Cover for the rear of a robot joint, over a 48 V drive board. A technician takes it off from outside to get at the board, and staff wipe it daily.

Zero is the ledge it lands on, inside a housing 110 across. The housing's rim stands 1.5 higher, with a bore of 107. On that rim lies a soft sealing ring, 107 to 110 across, that must end up 4.5 high, so your shoulder comes at 6. Three M3 threads, 10.5 deep, open in the ledge on a 98 circle, 120° apart, in bosses 11 wide.

The board is 84 across, and its tallest part reaches 15. Keep the cap under 25 high, because the arm folds close past it. It takes knocks but no working load. Yearly need is 600, all alike.

600 identical cups a year justify a simple mould, so I injection mould it in flame-retardant ABS, as it covers live electronics. All walls lean by 0.7° or more and nothing is undercut, so two plates are enough.

The lip tapers from 106 to 106.9 across: it starts easily in the housing, and its top backs the sealing ring, 0.05 per side away. Lip and screw bosses land on the ledge together. The screws therefore press plastic straight onto metal, and the shoulder stops at 6, which sets the seal's height.

Each screw sits in a well 5.9 across, with 7 mm of boss under its head; an M3 x 16 then has 9 mm in the housing. The bosses stay 2.4 clear of the board's edge.

The roof is 2.5 thick with its inside at 19, 4 above the tallest part. Overall height is 21.5, and the top edge is rounded by 3 so that it wipes clean.

An open well doesn't wipe clean: above its screw head lies a pit 11.5 deep. The wells also lie inside the sealing ring, so fluid that gathers in an open one can creep past the screw to the board. I therefore close each with a soft silicone plug, 8 long and flush with the roof. It tapers like the well, from 6.6 across at the top to 6.4, which is 0.3 wider than the well, so it grips and seals all round. The technician pulls the three plugs out with a hook to reach the screws, and presses in new ones afterwards.

The model, in CadQuery:

```python
"""Large cap. The ledge it lands on lies at z = 59.5 here, and its roof looks toward +z."""

import math
import cadquery as cq

d, rim, ring_h, top, cap_edge = 110, 61, 4.5, 81, 3
cap_m, cap_pcd, cap_lead = 3, 98, 0.45
CAP_WALL = 2.5
CAP_PILOT = 1.5
RING_T = 1.5
cap_z = rim + ring_h
CLEARANCE = {2.5: 2.9, 3: 3.4, 4: 4.5, 5: 5.5, 6: 6.6, 8: 9, 12: 13}
HEAD_D = {2.5: 4.5, 3: 5.5, 4: 7, 5: 8.5, 6: 10, 8: 13}


def sin(degrees):
    return math.sin(math.radians(degrees))


def cos(degrees):
    return math.cos(math.radians(degrees))


def tan(degrees):
    return math.tan(math.radians(degrees))


def turned(section):
    """A half section revolved about z."""
    return cq.Workplane("XZ").polyline(section).close().revolve(360, (0, 0, 0), (0, 1, 0))


low, hole = rim - CAP_PILOT, CLEARANCE[cap_m] / 2

# outside
r, lip = d / 2, d / 2 - RING_T - 0.05
outside = turned([
    (0, low), (lip - cap_lead, low), (lip, cap_z), (r, cap_z),
    (r - (top - cap_z) * tan(1), top), (0, top),
]).faces(">Z").edges().fillet(cap_edge)

# room, with a 1 mm chamfer under the roof and a boss around each screw
room_r = d / 2 - RING_T - 1.7
roof, boss = top - CAP_WALL, HEAD_D[cap_m] / 2 + 1.8
roof_r = room_r - (roof - low) * tan(1)
room = turned([
    (0, low), (room_r, low), (roof_r + sin(1), roof - cos(1)), (roof_r - 1, roof), (0, roof),
])
bosses = (
    cq.Workplane("XY", origin=(0, 0, low))
    .polarArray(cap_pcd / 2 + 2, 0, 360, 3)
    .slot2D(2 * boss + 4, 2 * boss)
    .extrude(roof - low, taper=-0.7)
)
room = room.cut(bosses)

# The wells of the cap's three screws; a silicone plug closes each, flush with the roof.
well, seat = HEAD_D[cap_m] / 2 + 0.2, cap_z + 1
screw_well = turned([
    (0, low), (hole + 0.1, low), (hole, seat),
    (well, seat), (well + 0.2, top + 1), (0, top + 1),
]).val()
wells = (
    cq.Workplane("XY")
    .polarArray(cap_pcd / 2, 0, 360, 3)
    .eachpoint(lambda loc: screw_well.moved(loc))
)

result = outside.cut(room).cut(wells)
```
